- Gives the little finger a place to lie, beyond the ring of a pair of hair scissors.
- Datum: spot face on the ring, 4.8 across; outward positive, mm.
- Below it the aluminium wall is 3.5 thick, tapped M2.5 x 0.45 right through. A finger fills the opening behind, so nothing may stick out there.
- A nitrile O-ring, 3 bore and 0.8 cord, lies on the spot face and should be squeezed by about a quarter, to stop loosening.
- The finger lies along 12 or more of length and presses with up to 10 N at the end. It should not slide off.
- Some owners remove it, with a small flat screwdriver.
- Bright finish; sweat and disinfectant.
- 20,000 a year.

I turn this from brass C360 bar and plate it with white bronze (copper-tin), 3 to 5 µm thick over about 10 µm of bright copper, with no nickel beneath: a round, bright part that cuts quickly. Nickel plate would be bright too, but the little finger lies on the peg for hours a day, and in sweat nickel can give off more than the 0.5 µg/cm² a week that the EU allows for lasting skin contact, and cause an allergy. The two coats add up to 4 × 15 = 60 µm to the thread's pitch diameter, so the thread is cut 0.06 mm under size.

The peg is 15 mm long, waisted to 3.5 mm and widening to 5.4 mm at the end, so the finger settles in the hollow. The domed end has a 0.8 mm slot.

A 3.2 mm spigot under the base does two jobs. Its length of 0.6 mm squeezes the 0.8 mm cord by a quarter. It also seats metal to metal and takes the bending: with a section modulus of 3.22 mm³, 10 × 15.6/3.22 = 48 MPa. Without it, the 1.85 mm thread relief would see about 250 MPa. Tightened to 0.15 N m, the thread pulls with about 150/(0.2 × 2.5) = 300 N and keeps the spigot seated.

The threaded end is 3.3 mm long, so it stays inside the 3.5 mm wall. After the relief and the end chamfer only 1.9 mm of thread holds, about four turns, so it must not be overtightened.

CAD program (OpenSCAD, mm):

```openscad
// Finger rest. z points outward from the underside of the base; the spot face is at z = -0.6.
//
// Plated with white bronze over copper, without nickel, as it lies on the skin.

$fn = 96;

REST_D = 2.5;  // M2.5 once plated: the thread is cut 0.06 under size for the coats
SLOT_W = 0.8;
SLOT_DEPTH = 0.8;
CHAMFER = 0.25;
REST_L = 15;
REST_BASE_D = 4.3;
REST_WAIST_D = 3.5;
REST_END_D = 5.4;
REST_BAND = 1.2;
REST_WAIST_Z = 5.8;
REST_END_BAND = 0.7;
REST_DOME = 0.9;
SPIGOT_D = 3.2;  // inside the O-ring; it is screwed down on the handle, sets the squeeze and takes the bending
SPIGOT_L = 0.6;
SPIGOT_R = 0.2;
REST_STUD_L = 3.3;
RELIEF_D = 1.85;
RELIEF_W = 1.1;

seat = -SPIGOT_L;
tip = -SPIGOT_L - REST_STUD_L;
dome_r = (pow(REST_END_D / 2, 2) + pow(REST_DOME, 2)) / (2 * REST_DOME);
dome_a = asin(REST_END_D / 2 / dome_r);

// The waist is one arc from the base band through the waist to the end band.
waist_start = [REST_BASE_D / 2, REST_BAND];
waist_mid = [REST_WAIST_D / 2, REST_WAIST_Z];
waist_end = [REST_END_D / 2, REST_L - REST_DOME - REST_END_BAND];
waist_c = circle_centre(waist_start, waist_mid, waist_end);
waist_r = norm(waist_mid - waist_c);

// Centre of the circle through three points
function circle_centre(a, b, c) =
    let (u = a - b, v = c - b, d = 2 * (u.x * v.y - u.y * v.x))
    b + [v.y * (u * u) - u.y * (v * v), u.x * (v * v) - v.x * (u * u)] / d;

// Points on an arc about c, from angle a0 to a1, ends included
function arc(c, r, a0, a1, n = 24) = [
    for (i = [0 : n])
        let (a = a0 * (1 - i / n) + a1 * (i / n))
        c + r * [cos(a), sin(a)]
];

module rest() {
    rotate_extrude()
        polygon(concat(
            [
                [0, tip],
                [REST_D / 2 - CHAMFER, tip],
                [REST_D / 2, tip + CHAMFER],
                [REST_D / 2, seat - RELIEF_W],
                [RELIEF_D / 2, seat - RELIEF_W],
                [RELIEF_D / 2, seat],
                [SPIGOT_D / 2, seat]
            ],
            arc([SPIGOT_D / 2 + SPIGOT_R, -SPIGOT_R], SPIGOT_R, 180, 90),
            [[REST_BASE_D / 2, 0]],
            arc(waist_c, waist_r,
                180 - asin((waist_start.y - waist_c.y) / waist_r),
                180 - asin((waist_end.y - waist_c.y) / waist_r)),
            arc([0, REST_L - dome_r], dome_r, 90 - dome_a, 90)
        ));
}

module slot() {
    translate([0, 0, REST_L])
        cube([REST_END_D + 1, SLOT_W, 2 * SLOT_DEPTH], center = true);
}

difference() {
    rest();
    slot();
}
```
